A gas cylinder in a grill cart must be held by its collar against an 85 N rearward pull, and released by hand. The datum is the upper of two 1/4-20 screws, 40 mm apart vertically, that stick out of a flat side wall; nuts and washers on them form seats 7.6 mm off the wall. A wing nut with wings of 14.5 mm radius goes on the upper screw. The cylinder's axis is 51 mm rearward and 200 mm from the wall, and the cylinder can shift 13 mm toward the wall or away from it. Collars are 170 to 200 mm across, with rims up to 12 mm wide and tops 45 to 65 mm up. On the way in, a cylinder's top passes at 85 mm. A ceiling lies at 143 mm. A hose bushing with a 38 mm flange, 10 mm deep, may sit in the wall 61 mm rearward and 26 mm up. Below the collar, keep within 30 mm of the wall. Outdoors; 4,000 a year.

Collar height and diameter both vary, so the part slides vertically and offers several places to grip. It is S355 steel, 2.5 mm thick, laser-cut, folded, tumbled and zinc plated.

One slot takes both screws, so the arm cannot swing, and gives 60 mm of travel. Fully raised, the teeth are at 91 mm and clear an incoming cylinder by 6 mm. The arm's top is then 24 mm under the ceiling, so the slotted upright hangs below the arm. The wing nut clamps it.

The arm is a channel 42 mm wide that points at the cylinder's axis. Each cheek has three gaps, 12 mm deep and 19 mm apart, so the cylinder shifts 9.5 mm at most to meet a pair.

A rearward pull turns the arm against the wall. The rear cheek has a heel there, which takes up to 85 × (128 - 9) / 71 ≈ 142 N, as the upright is clamped 9 mm off the wall. The heel starts 45 mm up, about 2 mm clear of the bushing's flange.

The part in CadQuery (millimetres):

```python
"""Retainer. The wall is x = 0, and the wing nut's screw lies on the x axis, at the top of the slot. The front cheek runs unbroken round the knee."""

import cadquery as cq

QUARTER = 6.35
QUARTER_HOLE = 7.1
FLANGE_NUT_H = 6
WASHER_H = 1.6
CORNER_BREAK = 5
SMALL_BREAK = 3
WALL_PORT = (109, 376)
RETAINER_Z, RETAINER_T, RETAINER_R, RETAINER_GAP = 350, 2.5, 4, 0.3
RETAINER_TRAVEL, GUIDE_DROP = 60, 40  # the lower screw keeps the arm from swinging
RETAINER_FRONT, FINGER_ROOM, SLOT_END, CHEEK_W, KNEE_R = 16, 30, 12, 15, 15
ARM_TOP, ARM_L, ARM_W, ARM_H = 59, 141, 42, 28
GROMMET_D, HEEL_R = 38, 1  # the heel leaves room for the flange of a 1 1/4 in hose grommet or snap bushing in the wall's port
TOOTH_PITCH, TOOTH_DEPTH, TOOTH_GAPS, COLLAR_X, GAP_MOUTH, GAP_ROOT = 19, 12, 3, 109, 16, 11
STAND_OFF = FLANGE_NUT_H + WASHER_H
CLAMP_FACE = STAND_OFF + RETAINER_T

t, r, front, rear = RETAINER_T, RETAINER_R, FINGER_ROOM, FINGER_ROOM + ARM_W
slot, teeth, shoulder = GUIDE_DROP + RETAINER_TRAVEL, ARM_TOP - ARM_H, ARM_TOP - t - r - 1
knee, start = STAND_OFF + CHEEK_W, CLAMP_FACE + r + t
heel = WALL_PORT[1] + GROMMET_D / 2 - RETAINER_Z  # its underside stays above the grommet with the arm right down

# the upright; its front edge backs it on the wall
upright = (
    cq.Workplane("XY", origin=(0, 0, -slot - SLOT_END))
    .moveTo(knee, front + t)
    .hLineTo(STAND_OFF + r + t)
    .tangentArcPoint((-r - t, -r - t))
    .vLineTo(-RETAINER_FRONT + t + r)
    .tangentArcPoint((-r, -r))
    .hLineTo(RETAINER_GAP)
    .vLineTo(-RETAINER_FRONT)
    .hLineTo(CLAMP_FACE - r - t)
    .tangentArcPoint((r + t, r + t))
    .vLineTo(front - r)
    .tangentArcPoint((r, r))
    .hLineTo(knee)
    .close()
    .extrude(shoulder + slot + SLOT_END)
)

channel = (
    cq.Workplane("YZ", origin=(start, 0, 0))
    .moveTo(rear, teeth)
    .vLineTo(ARM_TOP - r - t)
    .tangentArcPoint((-r - t, r + t))
    .hLineTo(front + r + t)
    .tangentArcPoint((-r - t, -r - t))
    .vLineTo(teeth)
    .hLineTo(front + t)
    .vLineTo(ARM_TOP - t - r)
    .tangentArcPoint((r, r))
    .hLineTo(rear - t - r)
    .tangentArcPoint((r, -r))
    .vLineTo(teeth)
    .close()
    .extrude(ARM_L - start)
)

# the rear cheek's heel bears on the wall when the cylinder pulls back
heel_tab = (
    cq.Workplane("XY", origin=(RETAINER_GAP, rear - t, heel))
    .box(start - RETAINER_GAP, t, shoulder - heel, centered=False)
    .edges("|Y and <X")
    .fillet(HEEL_R)
)

arm = upright.union(channel).union(heel_tab)
arm = (
    arm.edges("|Y")
    .edges(cq.selectors.BoxSelector((start - 1, rear - t, teeth - 1), (start + 1, rear, heel + 1)))
    .fillet(CORNER_BREAK)
)
arm = arm.edges("|Y").edges(cq.selectors.NearestToPointSelector((knee, front + t / 2, teeth))).fillet(KNEE_R)

# one pair of these straddles the cylinder's collar
gap = (
    cq.Sketch()
    .polygon([
        (-GAP_MOUTH / 2, 0),
        (GAP_MOUTH / 2, 0),
        (GAP_ROOT / 2, TOOTH_DEPTH),
        (-GAP_ROOT / 2, TOOTH_DEPTH),
        (-GAP_MOUTH / 2, 0),
    ])
    .vertices(">Y")
    .fillet(1.5)
)
gaps = (
    cq.Workplane("XZ", origin=(COLLAR_X, 0, teeth))
    .rarray(TOOTH_PITCH, 1, TOOTH_GAPS, 1)
    .placeSketch(gap)
    .extrude(-rear)
)
arm = arm.cut(gaps)

arm = (
    arm.edges("|Y")
    .edges(cq.selectors.BoxSelector((ARM_L - 1, front, teeth - 1), (ARM_L + 1, rear, teeth + 1)))
    .fillet(SMALL_BREAK)
)
arm = (
    arm.edges("|Y")
    .edges(cq.selectors.NearestToPointSelector((knee, front + t / 2, -slot - SLOT_END)))
    .fillet(SMALL_BREAK)
)

screw_slot = (
    cq.Workplane("YZ", origin=(0, 0, -slot / 2))
    .slot2D(slot + QUARTER, QUARTER_HOLE, 90)
    .extrude(CLAMP_FACE)
)

result = arm.cut(screw_slot)
```
